- Shields a gas accumulator that lies along a balance cylinder, and carries its free end.
- Datum: the cylinder's axis, at the face of its rear foot that looks towards the head.
- Foot: two M6 threads in that face, 22 mm apart, 70 mm above the axis.
- Head: an outer face 375 mm further on, looking the same way, with two M6 threads 22 mm apart, 170 mm above the axis.
- Accumulator: 9.5 kg, 165 mm across with rounded ends, its axis 150 mm above the cylinder's. Its free end has an M12 thread in a boss that stops 4 mm from the foot's plane.
- Shaking loads that end with up to 250 N.
- A robot link passes just above: stay within 250 mm of the cylinder's axis.
- Hoses brush past. 400 a year.

One strip can be both guard and bracket. It starts on the foot, passes over the accumulator and ends on the head.

The 4 mm gap between boss and foot plane sets the thickness: a 4 mm strip lies flat on both, and a bolt through a 13.5 mm hole holds the boss. The strip is 40 mm wide, enough for the paired screws.

The boss sits 80 mm above the foot's screws, so 250 N sideways gives 20 Nm. At the screw holes the strip's modulus on edge is about 716 mm³, which makes 28 MPa. S235 is ample.

The top runs at 246 mm, with 9.5 mm of air over the vessel. Each corner is made by two 45° bends with a slant between. It follows the vessel's rounded end and leaves no square corner to catch a hose. The cut edges are broken 0.3 mm for the same hoses.

CAD program (build123d, mm):

```python
"""Guard strap, drawn upside down: z = 0 is its top, and the cylinder's axis lies along y at z = 246. The foot's face is at y = 95."""

import math
from collections import namedtuple
from build123d import *

CENTRE = (0, 0)
EDGE_BREAK = 0.3  # on cut edges that a hand or a hose meets
CLEAR = {3: 3.4, 4: 4.5, 5: 5.5, 6: 6.6, 8: 9, 10: 11, 12: 13.5, 16: 17.5, 20: 22, 24: 26}
TUBE_START = 95
TUBE_END = 420
HEAD_THICK = 50
VESSEL_UP = 150
STRAP, STRAP_UP, STRAP_SCREWS = (40, 4), 246, (22, 70, 170)
AXES = {"X": ((0, 1, 0), (0, 0, 1), (1, 0, 0)), "Y": ((1, 0, 0), (0, 0, 1), (0, 1, 0)), "Z": ((1, 0, 0), (0, 1, 0), (0, 0, 1))}
Feature = namedtuple("Feature", "kind name side sizes")
FEATURES = []  # the machined features of the pieces built so far, for their programs


def note(kind, name, side, **sizes):
    FEATURES.append(Feature(kind, name, side, sizes))


def sign(side):
    return -1 if side[0] == "-" else 1


def way(side):
    return Vector(AXES[side[-1]][2]) * sign(side) if isinstance(side, str) else Vector(side).normalized()


def spot(side, at, level):
    """The point at (u, v) across an axis and at a level along it: (y, z) across X, (x, z) across Y, (x, y) across Z."""
    u, v, w = map(Vector, AXES[side[-1]])
    return u * at[0] + v * at[1] + w * level


def facing(side, at=CENTRE, level=0, turn=0):
    """A place whose z points to that side."""
    return Plane(spot(side, at, level), x_dir=spot(side, polar(1, turn), 0), z_dir=way(side)).location


def polar(radius, angle, about=CENTRE):
    return (about[0] + radius * math.cos(math.radians(angle)), about[1] + radius * math.sin(math.radians(angle)))


def ring(circle, count, about=CENTRE, start=None):
    start = 180 / count if start is None else start
    return [polar(circle / 2, start + 360 * k / count, about) for k in range(count)]


def oblong(size, about=CENTRE, radius=0):
    return [(about[0] + i * size[0] / 2, about[1] + j * size[1] / 2, radius) for i, j in ((-1, -1), (1, -1), (1, 1), (-1, 1))]


def pair(apart, about=CENTRE, turn=0):
    return ring(apart, 2, about, turn)


def rounded(corners):
    """For each corner (u, v) or (u, v, radius): where its arc starts, its middle, and where it ends."""
    points, arcs = [Vector(c[0], c[1]) for c in corners], []
    for k, corner in enumerate(corners):
        here, radius = points[k], corner[2] if len(corner) > 2 else 0
        back, on = (points[k - 1] - here).normalized(), (points[(k + 1) % len(points)] - here).normalized()
        half = math.radians(back.get_angle(on)) / 2
        reach = radius / math.tan(half)
        middle = here + (back + on).normalized() * (radius / math.sin(half) - radius) if radius else here
        arcs.append([(p.X, p.Y) for p in (here + back * reach, middle, here + on * reach)])
    return arcs


def sketch(corners, side="Z", level=0):
    """A face across an axis, through corners that may be rounded."""
    arcs, edges = [[spot(side, p, level) for p in arc] for arc in rounded(corners)], []
    for before, (start, middle, end) in zip(arcs[-1:] + arcs, arcs):
        if (start - before[2]).length > 1e-4:
            edges.append(Edge.make_line(before[2], start))
        if (end - start).length > 1e-4:
            edges.append(Edge.make_three_point_arc(start, middle, end))
    return Face(Wire(edges))


def prism(corners, side, start, end, mode=Mode.ADD):
    extrude(sketch(corners, side, start), abs(end - start), dir=way(side[-1]) * (end - start), mode=mode)


def discs(d, start, end, side="Z", at=(CENTRE,), mode=Mode.ADD):
    with Locations(*[facing(side[-1], p, (start + end) / 2) for p in at]):
        Cylinder(d / 2, abs(end - start), mode=mode)


def break_edges(cuts):
    """Dresses the edges round these cut faces."""
    edges = [edge for face in cuts for edge in face.edges()]
    chamfer([edge for edge in edges if edges.count(edge) == 1], EDGE_BREAK)


def cut_faces(thickness):
    """The narrow faces round a bent sheet."""
    return [face for face in faces().filter_by(GeomType.PLANE) if 2 * face.area / face.outer_wire().length < thickness]


def blank(corners, thickness, holes=(), windows=()):
    """A flat of sheet or plate on z = 0, with its cut holes (d, points) and windows."""
    note("blank", "outline", "Z", corners=corners, thickness=thickness, holes=holes, windows=windows)
    prism(corners, "Z", 0, thickness)
    for d, at in holes:
        discs(d, 0, thickness, "Z", at, Mode.SUBTRACT)
    for window in windows:
        prism(window, "Z", 0, thickness, Mode.SUBTRACT)


def leg_places(start, end, thickness, radius, legs):
    """Where each bend of a flange begins, and where its leg does: x along the leg, y along the edge from its middle."""
    along = Vector(end[0] - start[0], end[1] - start[1])
    place, found = Plane(Vector(start[:2]) + along / 2, x_dir=(along.Y, -along.X, 0), z_dir=(0, 0, 1)).location, []
    for angle, length, *_ in legs:
        centre = radius + thickness if angle > 0 else -radius
        found.append((place, centre, place * Pos(0, 0, centre) * Rot(0, -angle, 0) * Pos(0, 0, -centre)))
        place = found[-1][2] * Pos(length, 0, 0)
    return found


def flange(start, end, thickness, radius, *legs, bite=()):
    """Bends legs (angle, length, holes) from the blank's edge start to end, which runs counterclockwise. bite: the corners of a notch in a side of the last leg."""
    note("flange", "flange", "Z", start=start, end=end, radius=radius, legs=legs, bite=bite)
    width = math.dist(start[:2], end[:2])
    edge = sketch(oblong((width, thickness), (0, thickness / 2)), "X")
    for (angle, length, *holes), (bend, centre, leg) in zip(legs, leg_places(start, end, thickness, radius, legs)):
        revolve(edge.moved(bend), Axis((0, 0, centre), (0, -angle, 0)).located(bend), abs(angle))
        extrude(edge.moved(leg), length, dir=Plane(leg).x_dir)
        for d, at in holes:
            with Locations(leg):
                discs(d, 0, thickness, "Z", at, Mode.SUBTRACT)
    if bite:
        extrude(sketch(bite).moved(leg), thickness, dir=Plane(leg).z_dir, mode=Mode.SUBTRACT)


(wide, thick), radius, slant = STRAP, 6, 56
turn = (radius + thick) + slant / math.sqrt(2)  # how far two bends of 45 degrees reach, outward and down
start, end = TUBE_START + turn, TUBE_END + HEAD_THICK + thick - turn
corners = oblong((wide, end - start), (0, (start + end) / 2))
with BuildPart() as strap:
    blank(corners, thick)
    for k, up in zip((0, 2), STRAP_SCREWS[1:]):
        reach = STRAP_UP - turn - up
        holes = [(7, pair(STRAP_SCREWS[0], (reach, 0), 90))] + [(CLEAR[12], [(STRAP_UP - turn - VESSEL_UP, 0)])] * (up < VESSEL_UP)
        flange(corners[k], corners[k + 1], thick, radius, (45, slant), (45, reach + 12, *holes))
    break_edges(cut_faces(thick))

result = strap.part
```
